- Closes the hand window in the side of a cast cable box on a robot's turret. Fitters reach the harness through it.
- Datum: middle of the window's lower edge. The window is 160 wide and 34 high, with 11 mm corners, in a flat milled face.
- The face has six M5 threads: at 90 left, 0 and 90 right, in one row 10 below the datum and another 44 above it. Their holes open into the box.
- The box's top edge is 53 above the datum. A 3 mm lid lies on it, with its edge 0.5 behind the milled face.
- The harness leaves upward through the lid in a 36 mm sleeve, 76 right of the datum (seen from outside) and 41 behind the face.
- No load beyond an occasional knock. The joint must keep out cutting dust and splashes (IP54).
- It comes off for harness repairs and must go back without new parts.
- 400 a year.

This is a flat lid, so a flat sheet does it: 3 mm DC01, laser-cut, tumbled and painted. At 400 a year a punching tool would not pay, and the laser cuts the outline and all six 5.5 mm holes in one go.

The plate is 200 wide and overlaps the window by 20 mm at the sides and 18 mm above and below. That is enough land for the screw rows and for a bead of liquid gasket, which saves a cut gasket that could be lost at a repair. The bead also rings each screw hole, since the threads open into the box. The screws stand 90 mm apart along each row, and 3 mm of steel stays flat between them where thin sheet would bow off the bead.

The corners are rounded, since hands work here. Towards the right-hand end the upper edge rises to about 78 mm above the datum. There the plate stands up to 25 mm above the box, in front of the harness where it leaves the lid, and guards it from knocks.

The model, in build123d:

```python
"""Cable box side plate, drawn where it sits on the robot.

The origin is on the turret's swivel axis at floor level; Z is up, and X runs right as seen from outside.
The brief's datum is at (0, -249, 232). The plate's back lies on y = -249 and its outer face looks toward -Y.
"""

import math
from functools import cache
from typing import NamedTuple
from build123d import *

SHEET = 3
DRILL_POINT = 140
PITCH = {3: 0.5, 4: 0.7, 5: 0.8, 6: 1, 8: 1.25, 10: 1.5, 12: 1.75, 16: 2}
CLEARANCE = {3: 3.4, 4: 4.5, 5: 5.5, 6: 6.6, 8: 9, 10: 11, 12: 13.5}
CAP_HEAD = {3: (5.5, 2.5), 4: (7, 3), 5: (8.5, 4), 6: (10, 5), 8: (13, 6), 10: (16, 8), 12: (18, 10)}  # ISO 4762: head, key
COUNTERBORE = {3: 6.5, 4: 8, 5: 10, 6: 11, 8: 15, 10: 18, 12: 20}
CENTRE = ((0, 0),)


def spot(side, level, u=0, v=0):
    return Vector({"X": (level, u, v), "Y": (u, level, v), "Z": (u, v, level)}[side[-1]])


def sign(side):
    return -1 if side[0] == "-" else 1


def seat_plane(side, level, at=(0, 0)):
    """The plane at that level whose normal looks toward the side."""
    return Plane(spot(side, level, *at), x_dir=spot(side, 0, 1, 0), z_dir=spot(side, sign(side)))


def seated(side, level, at=(0, 0), turn=0):
    return seat_plane(side, level, at).location * Rot(0, 0, turn)


def polar(r, angle, centre=(0, 0)):
    return centre[0] + r * math.cos(math.radians(angle)), centre[1] + r * math.sin(math.radians(angle))


def bolt_circle(d, count, start=0, centre=(0, 0)):
    return [polar(d / 2, start + 360 * k / count, centre) for k in range(count)]


def rounded(*corners):
    """The outline of an anticlockwise polygon (u, v, corner radius)."""
    circles = []
    for before, (u, v, r), after in zip(corners[-1:] + corners[:-1], corners, corners[1:] + corners[:1]):
        a, b = Vector(before[0] - u, before[1] - v).normalized(), Vector(after[0] - u, after[1] - v).normalized()
        turn = b.cross(a).Z
        centre = Vector(u, v) + (a + b) * (r / abs(turn))
        circles.append((centre.X, centre.Y, math.copysign(r, turn)))
    return circles


def inset(outline, by):
    return [(u, v, r - by) for u, v, r in outline]


def corner_arcs(outline):
    """Start, middle and end of the arc that the outline makes on each of its circles."""
    normals = []
    for (u, v, r), (u2, v2, r2) in zip(outline, outline[1:] + outline[:1]):
        normals.append(math.degrees(math.atan2(v2 - v, u2 - u) - math.acos((r - r2) / math.hypot(u2 - u, v2 - v))))
    arcs = []
    for (u, v, r), first, last in zip(outline, normals[-1:] + normals[:-1], normals):
        sweep = (last - first) % 360 if r > 0 else -((first - last) % 360)
        arcs.append([polar(r, first + sweep * t, (u, v)) for t in (0, 0.5, 1)])
    return arcs


def contour(side, level, outline):
    if len(outline) == 1:
        return Wire.make_circle(outline[0][2], seat_plane(side[-1], level, outline[0][:2]))
    arcs = [[spot(side, level, *p) for p in arc] for arc in corner_arcs(outline)]
    return Wire([edge for arc, after in zip(arcs, arcs[1:] + arcs[:1]) for edge in (Edge.make_three_point_arc(*arc), Edge.make_line(arc[2], after[0]))])


def pad(side, outline, start, end, draft=0, edge=0):
    """An outline extruded from start to end, narrowing by its draft, with the far edge rounded."""
    if draft:
        far = inset(outline, abs(end - start) * math.tan(math.radians(draft)))
        solid = Solid.make_loft([contour(side, start, outline), contour(side, end, far)], ruled=True)
    else:
        solid = Solid.extrude(Face(contour(side, start, outline)), spot(side, end - start))
    return solid.fillet(edge, edges_at(solid, side, end)) if edge else solid


def edges_at(shape, side, level):
    way = spot(side, 1)
    return [e for e in shape.edges() if all(abs((e @ t).dot(way) - level) < 1e-3 for t in (0, 0.4, 1))]


def turned(profile, side="Z", at=(0, 0)):
    """A profile (diameter, level), or (diameter, level, corner radius), revolved about the side's axis."""
    points = [spot(side, p[1], at[0] - p[0] / 2, at[1]) for p in profile]
    face = Face(Wire.make_polygon(points))
    for point, p in zip(points, profile):
        if len(p) > 2:
            face = face.fillet_2d(p[2], [face.vertices().sort_by_distance(point)[0]])
    return Solid.revolve(face, 360, Axis(spot(side, 0, *at), spot(side, 1)))


def hexagon(across_flats, start, end):
    corners = [(*p, start) for p in bolt_circle(across_flats / math.cos(math.pi / 6), 6)]
    return Solid.extrude(Face(Wire.make_polygon(corners)), (0, 0, end - start))


def chamfered(*corners):
    """A turned profile in which each corner (diameter, level, size) is broken at 45 degrees."""
    profile = []
    for before, corner, after in zip(corners[-1:] + corners[:-1], corners, corners[1:] + corners[:1]):
        if len(corner) == 2:
            profile.append(corner)
            continue
        d, z, size = corner
        for other in (before, after):
            way = Vector((other[0] - d) / 2, other[1] - z).normalized() * size
            profile.append((d + 2 * way.X, z + way.Y))
    return profile


def cut(*solids):
    add(list(solids), mode=Mode.SUBTRACT)


class Holes(NamedTuple):
    """Holes that are "drilled", "reamed", "flat" bottomed or "tapped" to that depth."""
    name: str
    side: str
    d: float
    mouth: float
    depth: float
    at: tuple = CENTRE
    kind: str = "drilled"
    through: float = 0  # depth of the drill under a tap or reamer, if not the usual one
    tip: float = DRILL_POINT
    fine: float = 0  # pitch, if not coarse

    pitch = property(lambda self: self.fine or PITCH[self.d])

    @property
    def drill(self):
        """Diameter and depth of the drilled hole."""
        if self.kind == "tapped":
            return round(self.d - self.pitch, 1), self.through or self.depth + 3 * self.pitch
        return (round(self.d - 0.2, 1), self.through or self.depth + 1) if self.kind == "reamed" else (self.d, self.depth)

    def cutters(self):
        core, deep = self.drill
        point = 0 if self.kind == "flat" else core / 2 / math.tan(math.radians(self.tip / 2))
        steps = dict.fromkeys([(0, 0), (self.d, 0), (self.d, self.depth), (core, self.depth), (core, deep), (0, deep + point)])
        return [turned([(d, self.mouth - sign(self.side) * z) for d, z in steps], self.side, p) for p in self.at]

    def threads(self):
        floor = self.mouth - sign(self.side) * self.depth
        return [{"male": False, "d": self.d, "pitch": self.pitch, "from": list(spot(self.side, self.mouth, *p)), "to": list(spot(self.side, floor, *p))} for p in self.at]


class Screws(NamedTuple):
    """A pattern of ISO 4762 screws put in from a side: the heads bear at one level, the thread begins at another."""
    size: int
    length: int
    side: str
    head: float
    face: float
    at: list

    standard = "ISO4762"

    def clear(self, name):
        return Holes(name, self.side, CLEARANCE[self.size], self.head, abs(self.head - self.face) + 1, self.at)

    def sunk(self, name, surface):
        return Holes(name, self.side, COUNTERBORE[self.size], surface, abs(surface - self.head), self.at, "flat")

    def tapped(self, name="screws", through=0):
        depth = math.ceil(self.length - abs(self.head - self.face) + 2 * PITCH[self.size])
        return Holes(name, self.side, self.size, self.face, depth, self.at, "tapped", through)

    def bores(self):
        """Clearance holes as outlines, for sheet."""
        return [[(*p, CLEARANCE[self.size] / 2)] for p in self.at]

    def on(self, link):
        return [link * seated(self.side, self.head, p) * make_cap_screw(self.size, self.length) for p in self.at]


@cache
def make_cap_screw(size, length):
    head, key = CAP_HEAD[size]
    with BuildPart() as screw:
        add(turned(chamfered((0, -length), (size, -length), (size, 0), (head, 0), (head, size, size / 10), (0, size))))
        cut(hexagon(key, size / 2, size))
    return screw.part


BOX_SIDE = -249
SIDE_PLATE = rounded((-100, 214, 5), (100, 214, 5), (100, 296, 8), (50, 312, 20), (0, 284, 20), (-100, 284, 5))
SIDE_PLATE_SCREWS = Screws(5, 10, "-Y", BOX_SIDE - SHEET, BOX_SIDE, [(x, z) for x in (-90, 0, 90) for z in (222, 276)])
side = "-Y"
level = BOX_SIDE
outline = SIDE_PLATE
openings = SIDE_PLATE_SCREWS.bores()
thickness = SHEET

with BuildPart() as sheet:
    add(pad(side, outline, level, level + sign(side) * thickness))
    cut(*[pad(side, opening, level - 2 * thickness, level + 2 * thickness) for opening in openings])

result = sheet.part
```
